Last gear of a miniature gearbox: it turns the output shaft and also stops that shaft from being pulled out. Stations run inward from the mounting face.
- Shaft: a knurled seat, 2.53 mm over its crests, from 1.0 to 2.8 mm, behind a 2.97 mm shoulder. It enters through the gear's front face.
- Driving pinion: 10 teeth, module 0.15, 20 degrees, shift +0.35, from 0.85 to 2.95 mm, at 3.606 mm centres. Reduction 3.7:1.
- Bearing face in front at 0.95 mm; another gear behind at 2.9 mm.
- Fixed collars pass 3.1 mm from the axis.
- Torque: 0.054 N m steady, 0.216 N m at a rare stall; both directions.
- Pull along the shaft: 96 N.
- The maker's hobs stop at module 0.3. Yearly need: 500,000.

A reduction of 3.7 from 10 teeth means 37. At module 0.15 the shop cannot hob them, so the gear is a metal injection moulding in 16MnCr5.

The standard centres would be 3.525 mm. A shift of +0.22 on this gear, with the pinion's own, fills the 3.606 and thickens the roots. The tips reach 5.93 mm, which clears the collars by 0.14.

At stall the teeth carry 0.216 N m / 2.775 mm = 78 N. I therefore use the seat's full 1.8 mm as tooth width and case-harden the teeth.

The bore is 2.5 mm, 0.03 under the knurl, and is held to +0.018/0 because this press carries both the torque and the pull. Sintering alone scatters such a bore by about ±0.5 %, or 0.025 mm in all, so it is moulded undersize, with more stock a side than the case is deep, and reamed after carburising, before the gear is hardened. It thus takes no case, so that the crests bed in. A 0.1 mm chamfer at the front leads the shaft in.

The part in FreeCAD (millimetres):

```python
"""Output gear. z = 0 is its front face, 1.0 mm inward from the mounting face; +Z runs inward."""

import FreeCAD as App
import Part
from FreeCAD import Vector
from math import acos, cos, degrees, hypot, pi, radians, sin, sqrt, tan

LEAD_IN = 0.1
GEAR_SEAT_BORE = 2.5
MODULE, PRESSURE_ANGLE, BACKLASH = 0.15, 20, 0.01
ROOT_FILLET = MODULE / 3
TEETH, SHIFT, TIP_D, ROOT_D, WIDTH = 37, 0.22, 5.93, 5.27, 1.8


def polar(r, angle):
    return Vector(r * cos(radians(angle)), r * sin(radians(angle)), 0)


def tooth_outline(teeth, shift, tip_d, root_d):
    """Involute teeth with rounded roots, the first on +X."""
    alpha, pitch_r, tip_r = radians(PRESSURE_ANGLE), MODULE * teeth / 2, tip_d / 2
    base_r, root_r = pitch_r * cos(alpha), root_d / 2
    thickness = MODULE * (pi / 2 + 2 * shift * tan(alpha)) - BACKLASH

    def half_angle(r):
        roll = acos(min(base_r / r, 1))
        return degrees(thickness / 2 / pitch_r + tan(alpha) - alpha - tan(roll) + roll)

    # the fillet meets the involute
    centre_r = root_r + ROOT_FILLET
    blend_r = hypot(base_r, sqrt(centre_r ** 2 - base_r ** 2) - ROOT_FILLET)
    root = half_angle(centre_r) + degrees(ROOT_FILLET / base_r)
    radii = [blend_r + (tip_r - blend_r) * (k / 4) ** 1.5 for k in range(5)]

    def flank(middle, side):
        points = [polar(r, middle + side * half_angle(r)) for r in radii]
        if side > 0:
            points.reverse()
        curve = Part.BSplineCurve()
        curve.interpolate(points)
        return curve.toShape()

    def fillet(middle, side):
        blend = polar(blend_r, middle + side * half_angle(blend_r))
        foot = polar(root_r, middle + side * root)
        centre = polar(centre_r, middle + side * root)
        outward = ((blend + foot) * 0.5 - centre).normalize()
        halfway = centre + outward * ROOT_FILLET
        if side > 0:
            return Part.Arc(blend, halfway, foot).toShape()
        return Part.Arc(foot, halfway, blend).toShape()

    def arc(r, start, end):
        return Part.Arc(polar(r, start), polar(r, (start + end) / 2), polar(r, end)).toShape()

    edges = []
    tip = half_angle(tip_r)
    for k in range(teeth):
        middle = 360 / teeth * k
        edges += [
            fillet(middle, -1),
            flank(middle, -1),
            arc(tip_r, middle - tip, middle + tip),
            flank(middle, 1),
            fillet(middle, 1),
            arc(root_r, middle + root, middle + 360 / teeth - root),
        ]
    return Part.Face(Part.Wire(edges))


gear = tooth_outline(TEETH, SHIFT, TIP_D, ROOT_D).extrude(Vector(0, 0, WIDTH))
gear = gear.cut(Part.makeCylinder(GEAR_SEAT_BORE / 2, WIDTH + 2, Vector(0, 0, -1)))
mouth = [
    e for e in gear.Edges
    if isinstance(e.Curve, Part.Circle)
    and abs(e.Curve.Radius - GEAR_SEAT_BORE / 2) < 1e-6
    and abs(e.CenterOfMass.z) < 1e-6
]
result = gear.makeChamfer(LEAD_IN, mouth)
Part.show(result)
```
